Each panel of a model solar wing is a tube frame with a field of dummy cells. This part carries the cells, and light from behind must pass between them.

- Frame: Ø10 mm aluminium tubes, 515 × 420 mm between centres.
- Fittings, 14 mm wide and centred on the tubes, stand out further than the tubes do. On any edge they may cover the first 50.3 mm from each corner centre. On the 515 mm edges there is another at the middle, 14 mm long.
- The cell field is a thin film, 485 × 393 mm, 0.1 kg, in the middle of the frame.
- Panels fold onto each other, so stay within 12 mm behind the tube centres.
- Usually upright, sometimes held level.
- Built at 20 °C, shown at 10 to 35 °C.
- Twelve a year.

Light has to come through, so I use clear acrylic, 2 mm thick and laser cut. It lies behind the tubes on strips of clear foam tape, with its back 8.5 mm behind their centres.

The fittings are in the way at the corners and at the middle of the long edges. The main field is therefore 499 × 404 mm, which passes inside them with 1 mm to spare. Six flaps reach out over the free lengths of tube: one 313 mm long on each short edge, and two of 195 mm on each long edge. They end 3 mm past the tube centres, so 6 mm tape lies fully under them. All four edges are borne, and a level panel should sag by only about 2 mm.

At 35 °C the acrylic outgrows the aluminium by (70 − 23) × 10⁻⁶ × 521 × 15 = 0.4 mm. Tight screws would resist that and strain their holes; the foam simply shears. Every corner has a 2 mm radius, so the notches don't start cracks.

CAD program (build123d, mm):

```python
"""Cell carrier. Six flaps reach over the frame's tubes and are taped to them, so that all four edges are borne.

The origin is the middle of its front face, 6.5 mm behind the tube centres; z points to the back.
"""

import math
from build123d import *

PANEL_W = 515
PANEL_H = 420
BLOCK = 14
CORNER_LEG = 30
HINGE_W = 20
LEAF_SEAM = 0.3  # a leaf carries its corner's leg on in the same section, with a glue line between them
HINGE_IN = CORNER_LEG + LEAF_SEAM + HINGE_W / 2
CARRIER_T = 2
CARRIER_INSET = 8
TAPE_W, TAPE_CLEAR = 6, 3
RAIL_TAPE_L = math.ceil(PANEL_W / 2 - HINGE_IN - HINGE_W / 2 - BLOCK / 2 - 2 * TAPE_CLEAR)  # between a rail's block and its hinge
RAIL_TAPE_X = BLOCK / 2 + TAPE_CLEAR + RAIL_TAPE_L / 2
STILE_TAPE_L = math.floor(PANEL_H - 2 * (HINGE_IN + TAPE_CLEAR) - HINGE_W)

with BuildPart() as part:
    with BuildSketch() as outline:
        Rectangle(PANEL_W - 2 * CARRIER_INSET, PANEL_H - 2 * CARRIER_INSET)
        Rectangle(PANEL_W + TAPE_W, STILE_TAPE_L)
        with GridLocations(2 * RAIL_TAPE_X, 0, 2, 1):
            Rectangle(RAIL_TAPE_L, PANEL_H + TAPE_W)
        fillet(outline.vertices(), 2)
    extrude(amount=CARRIER_T)

result = part.part
```
